A 35 mm valve cartridge must be clamped into a tap's cup, and a decorative collar needs something to screw onto. Measure from the cartridge's plastic shoulder. Its neck, 24 mm across, rises 9 mm from there, and a 22 mm long, 4 mm thick pin sweeps round 11.5 mm up. The stainless cup has an M36 x 1 internal thread; its mouth lies 5 mm above the shoulder, or 4 to 6 mm with other cartridges. The collar has the same thread and needs about 4 mm of it above the mouth. Inside the collar there is room for 31 mm across, up to 15 mm high. A plumber tightens the piece to 9 N m with a spanner and must be able to undo it years later. Quantity: 60,000 a year.

Cup and collar share a thread, so one M36 x 1 thread, 9 mm long, serves both. With the usual cartridge 5 mm enters the cup and 4 mm stands proud. Both ends have 0.7 mm chamfers.

Brass is chosen because it turns cleanly and doesn't seize in a stainless cup. The nut is turned from hollow bar, with its pressing face outward, and the hexagon is then milled.

The 24.4 mm bore clears the neck by 0.2 mm a side and the sweeping pin by 1.1 mm. Above the thread stands a hexagon 27 mm across flats and 5 mm high. Its corners are cut to 30 mm so that the collar passes over.

At 9 N m the clamp force is about 9000 / (0.2 x 36) = 1250 N. Spread over the end face, that is under 3 MPa on the plastic shoulder.

CAD program (FreeCAD, mm):

```python
"""Cartridge nut. Its thread runs on above the cup and takes the collar."""

import math

import FreeCAD as App
import Part
from FreeCAD import Vector

NUT_D = 36
NUT_THREAD = 9
NUT_CHAMFER = 0.7
NUT_H = 14
NUT_AF = 27
NUT_CORNERS = 30
NUT_BORE = 24.4

corner_radius = NUT_AF / 2 / math.cos(math.pi / 6)
points = [
    Vector(
        corner_radius * math.cos(i * math.pi / 3),
        corner_radius * math.sin(i * math.pi / 3),
        0,
    )
    for i in range(6)
]
hexagon = Part.Face(Part.makePolygon(points + [points[0]])).extrude(Vector(0, 0, NUT_H))

# Turned so that the cylinder's seam falls outside a flat, not on a corner
corners = Part.makeCylinder(NUT_CORNERS / 2, NUT_H)
corners.rotate(Vector(0, 0, 0), Vector(0, 0, 1), 30)
hexagon = hexagon.common(corners)

nut = Part.makeCylinder(NUT_D / 2, NUT_THREAD)
rims = [e for e in nut.Edges if isinstance(e.Curve, Part.Circle)]
nut = nut.makeChamfer(NUT_CHAMFER, rims)
nut = nut.fuse(hexagon).removeSplitter()
nut = nut.cut(Part.makeCylinder(NUT_BORE / 2, NUT_H))

result = nut
Part.show(result)
```
